In the large joints of a robot arm this piece carries torque, 52 Nm rated and 107 Nm peak, from the gear to the next link; 3,000 are needed a year. Taking the bearing's turning face as datum, inward lie the bearing ring and gear cup, both of 16 mm bore and ending at 12.5 and 19.5 mm, with eight M4 threads on a 38 mm circle, eight on a 24 mm circle half a pitch round, and a 3 mm dowel at 20 mm radius, in line with one of the inner eight; an 8 mm cable tube is pressed in on the axis, its end 3 mm outward, and a 6.5 mm nylon cable bush, 2 mm long, follows it. Outward, the next link's face lies at 7.5 mm with a 52 mm bore 10 mm deep, a 70 mm collar and a 3 mm dowel at 29 mm radius, 22.5° clockwise from the other as seen from the gear, and a clamp ring of 64.6 mm bore, with a 20° cone and a 71.4 mm groove, presses the two together with 22 kN.

Everything here is centred on one axis, so I turn the piece from bar and drill it afterwards. I take 7075-T6: at 4 kN of preload an M4 head presses 4,000 N / 22.6 mm² = 180 MPa on it, which this alloy bears with room to spare at a third of steel's weight.

A 15.96 mm hub, 18.5 mm long, centres both bearing ring and gear cup, and its bore grips the cable tube. Outward, a 51.96 mm spigot centres the next link. Behind it the 70 mm collar slopes at 20° down to a 63.2 mm neck, for the clamp.

Both circles of screws pass through a 5 mm web. Their heads lie in a recess 47 mm across and 5.5 deep, so they stay below the spigot's end. The dowel for the next link sits 5.5 mm deep in the collar's face.

The model, in build123d:

```python
"""Large output flange. Its z runs inward, and the bearing's turning face lies at z = -4.5."""

import math
from collections import namedtuple
from functools import cache
from types import SimpleNamespace
from build123d import *

class Sizes(SimpleNamespace):
    """A named set of sizes."""

    __hash__ = object.__hash__


PITCH = {2: 0.4, 2.5: 0.45, 3: 0.5, 4: 0.7, 6: 1, 8: 0.5, 16: 1}  # M8 and M16 are fine threads
CLEAR = {2: 2.4, 2.5: 2.9, 3: 3.4, 4: 4.5, 6: 6.6}
SUNK_HEAD, SUNK_BELOW = 2.24, 0.25  # ISO 10642: head across, in diameters; its top under the surface
PILOT_PLAY = 0.04
DOWEL_FIT = 0.02
LEAD_IN = 0.5
CLAMP_FLANK = 20
BEARING_W = 5
WAVE_FITTED = 0.7
SEAL_W = 3
SEAL_STEP_W = 0.7
SPLINE_PILOT = 1.5
CABLE_TUBE_D = 8
CABLE_BUSH_D = 6.5
CABLE_BUSH_L = 2
SHIELD_T = 4
SHIELD_PILOT = 1.2
SHIM_T = 1.5
HEAD_GAP = 1.4
RING_HUB_L = 4.5
SPACER_L = 8
ENCODER_T = 1
OUTPUT_RING_Z = SPACER_L + ENCODER_T + HEAD_GAP
TUBE_END = OUTPUT_RING_Z + RING_HUB_L + 0.3


def module_sizes(**given):
    """A joint module. Its z runs into the housing from the housing's face; the output lies below 0."""
    m = Sizes(**given)
    m.output_face = -m.rim_t - 1
    m.recess_z = m.output_face - m.web
    m.tube_z = m.recess_z + CABLE_BUSH_L
    m.output_end = m.mouth_z - m.spigot_l
    m.link_z = m.mouth_z - m.neck_l
    m.throat = m.neck_l + m.wall
    m.hub_end = m.race_z + m.cup_boss_t - 1
    m.case_z = m.ring_z + m.ring_t
    m.seal_z = m.case_z + SPLINE_PILOT + 0.2
    m.washer_z = m.seal_z + SEAL_W + SEAL_STEP_W
    m.front_bearing_z = m.washer_z + WAVE_FITTED
    m.chamber_z = m.front_bearing_z + BEARING_W
    m.floor_z = m.chamber_z - m.nest
    m.stack_z = m.floor_z + 0.5 + m.winding
    m.rotor_seat_z = max(m.stack_z, m.chamber_z + 1)
    m.shield_z = m.stack_z + m.stack + m.winding + 0.7 + SHIELD_PILOT
    m.back_z = m.shield_z + SHIELD_T
    m.retainer_z = m.back_z - SHIM_T
    m.rear_bearing_z = m.retainer_z - BEARING_W
    m.board_z = m.back_z + 2 * SPACER_L + ENCODER_T
    m.slip_z = m.back_z + TUBE_END + 0.5
    return m


LARGE = module_sizes(
    name="Large", gear_d=70, rim_d=85, rim_t=3.5, mount_pcd=78, mount_m=3, mount_n=12, mount_l=10, lip=8, dowel_d=3, dowel_l=8,
    race_d=52, race_z=8, hub_d=16, cup_d=50, cup_boss_d=32, cup_boss_t=7, ring_z=29.5, ring_t=7.5, ring_pilot_d=54, gear_seal=(55, 1),
    tie_pcd=62, tie_m=3, tie_n=8, tie_l=55, stator_d=55, stator_bore=37, stack=26, winding=3, nest=6, rotor_bore=30, rotor_collar_d=31, flat_x=31.5,
    recess_d=47, web=5, out_m=4, out_n=8, out_pcd=38, out_l=12, cup_pcd=24, cup_l=25, dowel_r=20,
    mouth_z=-12, spigot_d=52, spigot_l=3, neck_d=63.2, neck_l=6.5, collar_d=70, collar_t=3.5, key_d=3, key_l=8, key_r=29,
    socket_d=88, clamp_z=-7, clamp_m=3, clamp_l=16, clamp_r=39.5, clamp_seat=7.5, band_d=93, band_w=21.5, wall=3.5,
    spring_t=0.45, spring_free=1.05, spring_z=0, spring_n=94, lead_bush_l=SHIELD_T + SHIELD_PILOT, rated=52, peak=107,
    board_d=68, motor_socket=(18, 12.7, 7), slip_l=21, slip_amps=15, slip_lead=250, phase_d=1.2)


def section(points, plane=Plane.XZ):
    """A half section from corners (radius, z); a third number is a chamfer, or a radius if negative."""
    with BuildSketch(plane) as sketch:
        Polygon(*[p[:2] for p in points], align=None)
        for r, z, size in (p for p in points if len(p) == 3):
            corner = sketch.vertices().sort_by_distance((r, z, 0))[0]
            chamfer(corner, size) if size > 0 else fillet(corner, -size)
    return sketch.sketch


def on_circle(pcd, count, z, start=0, down=False):
    """Places on a bolt circle, their z out of the face."""
    return [Rot(0, 0, start + 360 * k / count) * Pos(pcd / 2, 0, z) * Rot(180 * down, 0, 0) for k in range(count)]


Holes = namedtuple("Holes", "places d depth kind sink", defaults=("drilled", 0))


def clearance(places, m, depth, sunk=False):
    return Holes(places, CLEAR[m], depth, "drilled", round(SUNK_HEAD * m + 2 * SUNK_BELOW, 1) * sunk)


def reamed(places, d, depth, blind=False):
    return Holes(places, d, depth, "blind ream" if blind else "ream", round(d + 0.6, 1))


def cut(*all_holes):
    """Cuts sets of holes into the part that is being built. Under a blind thread or reamed seat the drill goes on."""
    for holes in all_holes:
        r, above = holes.d / 2, 0.2
        mouth = [(holes.sink / 2 + above, above), (r, r - holes.sink / 2)] if holes.sink else [(r, above)]
        bottom = [(r, -holes.depth)]
        tip = 0
        if "blind" in holes.kind:
            core, on = (r - PITCH[holes.d] / 2, 3 * PITCH[holes.d]) if "thread" in holes.kind else (r - 0.1, 0.5)
            bottom, tip = bottom + [(core, -holes.depth), (core, -holes.depth - on)], 0.6 * core
        tool = Solid.revolve(section([(0, above), *mouth, *bottom, (0, bottom[-1][1] - tip)], Plane.XZ.rotated((0, 0, 40))).face(), 360, Axis.Z)
        with Locations(*holes.places):
            add(tool, mode=Mode.SUBTRACT)


def output_places(m, z):
    return on_circle(m.out_pcd, m.out_n, z, 0, True)


def cup_places(m, z):
    return on_circle(m.cup_pcd, m.out_n, z, 180 / m.out_n, True)


def output_dowel(m, z, down=True):
    return on_circle(2 * m.dowel_r, 1, z, 180 / m.out_n, down)


def key_place(m):
    """The dowel that clocks a link on an output, seen from the face where they meet."""
    return Pos(m.key_r, 0, 0)


def flank_z(m, r):
    """The cone on an output's collar, up which the clamp draws the link."""
    return m.mouth_z + m.collar_t - (r - m.neck_d / 2) * math.tan(math.radians(CLAMP_FLANK))


def output_flange_section(m):
    spigot, collar, neck = (m.spigot_d - PILOT_PLAY) / 2, m.collar_d / 2, m.neck_d / 2
    hub, seat = (m.hub_d - PILOT_PLAY) / 2, (CABLE_TUBE_D - DOWEL_FIT) / 2
    return section([(m.recess_d / 2, m.output_end, 0.3), (spigot, m.output_end, LEAD_IN), (spigot, m.mouth_z), (collar, m.mouth_z), (collar, flank_z(m, collar)),
                    (neck, flank_z(m, neck)), (neck, m.output_face, LEAD_IN), (hub, m.output_face), (hub, m.hub_end, 0.4), (seat, m.hub_end, 0.4), (seat, m.tube_z),
                    (CABLE_BUSH_D / 2, m.tube_z), (CABLE_BUSH_D / 2, m.recess_z, 0.3), (m.recess_d / 2, m.recess_z)])


def key_depth(m):
    """How deep the dowel sits in the output; the spigot meets the link first."""
    return m.key_l - m.spigot_l + 0.5


def output_flange_holes(m):
    return [clearance(output_places(m, m.recess_z), m.out_m, m.web), clearance(cup_places(m, m.recess_z), m.out_m, m.web),
            reamed(output_dowel(m, m.output_face, False), m.dowel_d + DOWEL_FIT, m.web),
            Holes([Pos(0, 0, m.mouth_z) * Rot(180, 0, 0) * key_place(m)], m.key_d - DOWEL_FIT, key_depth(m), "blind ream")]


@cache
def make_output_flange(m):
    """Its hub centres the bearing and the flexspline; the next link is centred on its spigot and clamped to its collar."""
    with BuildPart() as flange:
        revolve(output_flange_section(m), Axis.Z)
        cut(*output_flange_holes(m))
    return flange.part


result = make_output_flange(LARGE)
```
